- Hangs a spray stalk under a drone's rotor arm.
- Datum: the arm's axis, above the stalk's middle.
- The arm is a carbon tube, 40 mm outside, which may not be drilled here.
- The stalk is a 22 mm tube, upright, its top 24 below the axis. It has a 4.5 mm cross hole, parallel to the arm, 41 below the axis.
- A motor controller lies over this place, its underside 25 above the axis. Its clamp begins 40 further out.
- The stalk must stay square to the arm. Crops may push its lower end, 300 below the axis, with 10 N across the arm.
- It should be possible to turn it upright at assembly and then fix it.
- Rotor vibration, spray mist.
- 1,200 a year.

No holes in the carbon means a clamp, and the controller overhead allows a radius of less than 25 mm. A ring of 46 mm round the 40 mm tube has a 3 mm wall and passes with 2 mm to spare.

One side carries an ear with a 1.6 mm slit and a single M4 screw, tapped in the upper half, so the head is reached from below. The crop's push is 10 N × 0.3 m = 3 N m. With 1 kN in the screw and a friction of 0.15, the ring holds at least 2 × 0.15 × 1,000 × 0.02 = 6 N m.

The neck below is 28 mm square in plan, with a 22.1 mm socket 30 mm deep for glue and a cross bolt. That depth keeps the stalk square.

It is milled from 6061-T6, as the whole outline is one profile, 28 mm thick, with 5 mm fillets where neck and ear join the ring. Anodising protects it.

CAD program (OpenSCAD, mm):

```openscad
// Stalk hanger. A slit clamp on the arm's tube, with the stalk's socket below.

$fn = 192;

CLEAR_4 = 4.5;  // clearance hole
TUBE_D = 40;
GLUE_PLAY = 0.1;
LEAD_IN = 0.5;
GEAR_D = 22;
HANGER_L = 28;
HANGER_D = 46;
HANGER_NECK = 28;
HANGER_DROP = 54;
HANGER_FLOOR = 24;
HANGER_PIN = 41;
HANGER_EAR = 35;
HANGER_EAR_H = 18;
HANGER_SCREW_Y = 28.5;
HANGER_SLIT = 1.6;
HANGER_FILLET = 5;

eps = 0.01;
seat = (GEAR_D + GLUE_PLAY) / 2;

module hanger_sketch() {
    // fillets the inner corners, where the neck and the ear meet the ring
    offset(r = -HANGER_FILLET) offset(delta = HANGER_FILLET) {
        circle(d = HANGER_D);
        translate([-HANGER_NECK / 2, -HANGER_DROP]) square([HANGER_NECK, HANGER_DROP]);
        translate([0, -HANGER_EAR_H / 2]) square([HANGER_EAR, HANGER_EAR_H]);
    }
}

module hanger() {
    difference() {
        rotate([90, 0, 90])
            linear_extrude(HANGER_L, center = true)
                difference() {
                    hanger_sketch();
                    circle(d = TUBE_D);
                    translate([0, -HANGER_SLIT / 2]) square([HANGER_EAR + eps, HANGER_SLIT]);
                    translate([0, -HANGER_PIN]) circle(d = CLEAR_4);
                }

        // the stalk's socket
        rotate_extrude()
            polygon([
                [0, -HANGER_FLOOR],
                [seat, -HANGER_FLOOR],
                [seat, LEAD_IN - HANGER_DROP],
                [seat + LEAD_IN, -HANGER_DROP],
                [seat + LEAD_IN, -HANGER_DROP - eps],
                [0, -HANGER_DROP - eps]
            ]);

        // the clamp's screw: clearance below the slit, thread above
        translate([0, HANGER_SCREW_Y, 0]) {
            translate([0, 0, -HANGER_EAR_H / 2 - eps])
                cylinder(d = CLEAR_4, h = HANGER_EAR_H / 2 + eps);
            cylinder(r = 2, h = HANGER_EAR_H / 2 + eps);
        }
    }
}

hanger();
```
